This piece links a prosthetic foot to its ankle; places are ahead of the pylon's axis and above the floor. It turns 7 degrees each way on a 10 mm pin at (2, 80), in a bought bush of 12 mm outside and 15 mm length, within a fork 16 mm wide whose roof is at 89, and bolts to the foot's keel at height 36, with an M10 screw at 6.5 and a 4 mm dowel at 24. At -27 a vertical 12 mm tie passes through it, with hard stops at heights 51.3 and 70, and a 32 mm rubber bumper round the tie pushes up at 55.3 with 4.7 kN; the pin also takes 46 N m sideways, in a damp shoe, on 400 legs a year.

The fork's roof is 9 mm above the pin, so the eye can have a radius of only 8 mm round a 12 mm bore. A collar widens it to 15.8 mm beside the bore. That section has about 125 mm³, and 46 N m gives some 370 MPa before notch effects. Aluminium is out; 42CrMo4 hardened to 38 HRC carries it, nickel plated against damp.

A round platform, 32 mm across like the bumper, reaches back to the tie. It spans heights 55.3 to 65.7, which leaves 4 mm to the lower stop and 4.3 to the upper. An 8 mm radius blends its underside into the web. It runs 1.3 mm over the bumper's edge, where it stands only 0.1 mm proud.

To save weight the web is 11 mm thick, with 17 mm bosses round the tie and the M10 thread and a 3.5 mm flange from the bumper's seat to the keel's. The keel's seat is 40 mm long.

It is milled from below and from both sides, hardened, then ground where bush and dowel are pressed in.

The part in build123d (millimetres):

```python
"""Foot fitting. Steel at 38 HRC, since its slim eye takes all the foot's sideways moment and twist.

To save weight its web is as thin as the eye, with bosses for tie and foot bolt; one flange runs from the bumper's seat to the keel's."""

import math
from collections import namedtuple
from build123d import *

Drilling = namedtuple("Drilling", "at along d depth how thread pitch through", defaults=("drill", 0, 0, False))
COARSE = {2: 0.4, 2.5: 0.45, 3: 0.5, 4: 0.7, 5: 0.8, 6: 1, 8: 1.25, 10: 1.5}
SIDES = (-1, 1)
X, Y, Z = Vector(1, 0, 0), Vector(0, 1, 0), Vector(0, 0, 1)
PRESS = 0.02
ANKLE = (2, 80)
CORNER_R = 3.3
EAR_IN = 8
ANKLE_BUSH_D = 12
STRUT_X = -27
TIE_D = 12
BUMPER_D = 32
FITTING_Z, PLATFORM_Z, FITTING_X, FITTING_TOP, FITTING_TOE_Y = 36, (55.3, 65.7), (-7, 33), 68, 10
FITTING_EYE_R, FITTING_EYE_W, COLLAR_D = 8, 11, 14.5
PLATFORM_ROOT_X, PLATFORM_ROOT_R = -2, 8
FITTING_FLANGE, FITTING_BOSS_X, FITTING_BOSS_Y, FITTING_BOSS_R = 3.5, 7, 8.5, 6.5  # the fitting's sides are cut away, inside the shoe
BOLT_X = 6.5
DOWEL_X = 24


def side_point(place, y=0):
    return Vector(place[0], y, place[1])


def aim(at, axis, x_way=None):
    """The place of a piece whose own z lies along axis."""
    return Location(Plane(Vector(at), x_dir=x_way or (X if abs(Vector(axis).X) < 0.01 else Z.cross(Vector(axis))), z_dir=Vector(axis)))


def belt(circles):
    """The face inside a belt laid anticlockwise round circles (x, y, r); r < 0 is a hollow corner, 0 a sharp one."""
    spans, circles = [], [a for a, b in zip(circles, circles[1:] + circles[:1]) if math.dist(a, b) > 1e-6]
    for (ax, ay, ar), (bx, by, br) in zip(circles, circles[1:] + circles[:1]):
        turn = math.atan2(by - ay, bx - ax) - math.acos(max(-1, min(1, (ar - br) / math.hypot(bx - ax, by - ay))))
        out = Vector(math.cos(turn), math.sin(turn))
        spans.append((Vector(ax, ay) + out * ar, Vector(bx, by) + out * br, Vector(-out.Y, out.X)))
    edges = []
    for (start, end, way), (following, _, _) in zip(spans, spans[1:] + spans[:1]):
        if (end - start).length > 1e-5:
            edges.append(Edge.make_line(start, end))
        if (following - end).length > 1e-5:
            edges.append(Edge.make_tangent_arc(end, way, following))
    return Face(Wire(edges))


def outline(corners):
    """The face inside corners (x, y) or (x, y, radius)."""
    if sum(a[0] * b[1] - b[0] * a[1] for a, b in zip(corners, corners[1:] + corners[:1])) < 0:
        corners = corners[::-1]
    circles = []
    for before, here, after in zip(corners[-1:] + corners[:-1], corners, corners[1:] + corners[:1]):
        corner, r = Vector(*here[:2]), here[2] if len(here) > 2 else 0
        a, b = (Vector(*before[:2]) - corner).normalized(), (Vector(*after[:2]) - corner).normalized()
        centre = corner + (a + b) * (r / abs(a.cross(b).Z)) if r else corner
        circles.append((centre.X, centre.Y, math.copysign(r, b.cross(a).Z)))
    return belt(circles)


def across(face, y0, y1, mode=Mode.ADD):
    """Extrudes a side outline from y0 to y1."""
    extrude(Plane.XZ.offset(-y0) * face, y1 - y0, dir=Y, mode=mode)


def upright(face, z0, z1, mode=Mode.ADD):
    """Extrudes a plan outline from z0 to z1."""
    extrude(Plane.XY.offset(z0) * face, z1 - z0, dir=Z, mode=mode)


def turned(profile, mode=Mode.ADD, at=Location()):
    """Revolves a half section of (diameter, z) corners about z."""
    revolve(at * Plane.XZ.location * outline([(d / 2, *rest) for d, *rest in profile]), Axis.Z.located(at), mode=mode)


def disc(d, x=0, y=0):
    return Face(Wire.make_circle(d / 2, Plane((x, y, 0))))


def tapped(at, along, d, thread, depth=None, pitch=None):
    """A thread; without a depth it is drilled and tapped through."""
    return Drilling(at, along, d, depth or thread, "tap", thread, pitch or COARSE[d], depth is None)


def plain(at, along, d, depth, how="drill"):
    """A through hole."""
    return Drilling(at, along, d, depth, how, through=True)


def drill(*holes):
    """Cuts holes, each from 1 mm above its mouth; blind ones end in the drill's point, or flat."""
    for h in holes:
        core = round(h.d - h.pitch, 2)
        if h.how == "sink":
            wall = [(h.d + 2, -1), (0.1, h.d / 2), (0, h.d / 2)]
        elif h.how == "lead":
            wall = [(h.d, -1), (h.d, 0), (h.d - 2 * h.depth * math.tan(math.radians(30)), h.depth), (0, h.depth)]
        elif h.through or h.how in ("flat", "seal"):
            wall = [(h.d, -1), (h.d, h.depth), (0, h.depth)]
        else:
            wall = [(h.d, -1), *([(h.d, h.thread), (core, h.thread)] if h.thread else []), (core, h.depth),
                    (0, h.depth + core / 2 / math.tan(math.radians(70)))]
        turned([(0, -1), *wall], Mode.SUBTRACT, aim(h.at, h.along))


FITTING_HOLES = [plain(side_point(ANKLE, 0.1 - EAR_IN), Y, ANKLE_BUSH_D, 2 * EAR_IN - 0.2, "ream"),
                 tapped((BOLT_X, 0, FITTING_Z), Z, 10, 16.5, 19), Drilling((DOWEL_X, 0, FITTING_Z), Z, 4 - PRESS, 6, "ream"),
                 plain((STRUT_X, 0, PLATFORM_Z[0]), Z, TIE_D + 0.8, PLATFORM_Z[1] - PLATFORM_Z[0])]

(x, z), r, half, (rear, front) = ANKLE, FITTING_EYE_R, BUMPER_D / 2, FITTING_X
with BuildPart() as part:
    across(outline([(STRUT_X - half, PLATFORM_Z[0]), (PLATFORM_ROOT_X, PLATFORM_Z[0], PLATFORM_ROOT_R), (rear, FITTING_Z), (front, FITTING_Z),
                    (front, FITTING_Z + 6, 3), (x + 13, 50, 8), (x + 12, FITTING_TOP), (rear - 3, FITTING_TOP), (rear - 7, PLATFORM_Z[1], 8),
                    (STRUT_X - half, PLATFORM_Z[1])]), -half, half)
    toe = [(front - 6, side * (FITTING_TOE_Y - 6), 6) for side in SIDES]
    upright(belt([(STRUT_X, 0, half), *toe]), 0, 100, Mode.INTERSECT)
    upper, lower = PLATFORM_Z[0] + FITTING_FLANGE, FITTING_Z + FITTING_FLANGE
    tie_boss, throat, bolt_boss = STRUT_X + FITTING_BOSS_X, BOLT_X - FITTING_BOSS_X, BOLT_X + FITTING_BOSS_X
    bosses = outline([(STRUT_X - half, upper), (throat, upper, PLATFORM_ROOT_R + FITTING_FLANGE), (throat, lower, FITTING_BOSS_R), (front, lower),
                      (front, FITTING_TOP), (STRUT_X - half, FITTING_TOP)])
    web = outline([(tie_boss, upper, CORNER_R), (bolt_boss, upper), (bolt_boss, lower, CORNER_R), (front, lower), (front, FITTING_TOP),
                   (tie_boss, FITTING_TOP)])
    for side in SIDES:
        across(bosses, side * FITTING_BOSS_Y, side * half, Mode.SUBTRACT)
        across(web, side * FITTING_EYE_W / 2, side * half, Mode.SUBTRACT)
    across(outline([(x - 11.5, FITTING_TOP - 1), (x + 11.5, FITTING_TOP - 1), (x + 11.5, FITTING_TOP), (x + r, FITTING_TOP, CORNER_R),
                    (x + r, z + r, r), (x - r, z + r, r), (x - r, FITTING_TOP, CORNER_R), (x - 11.5, FITTING_TOP)]),
           -FITTING_EYE_W / 2, FITTING_EYE_W / 2)
    across(disc(COLLAR_D, *ANKLE), 0.1 - EAR_IN, EAR_IN - 0.1)
    drill(*FITTING_HOLES)

result = part.part
```
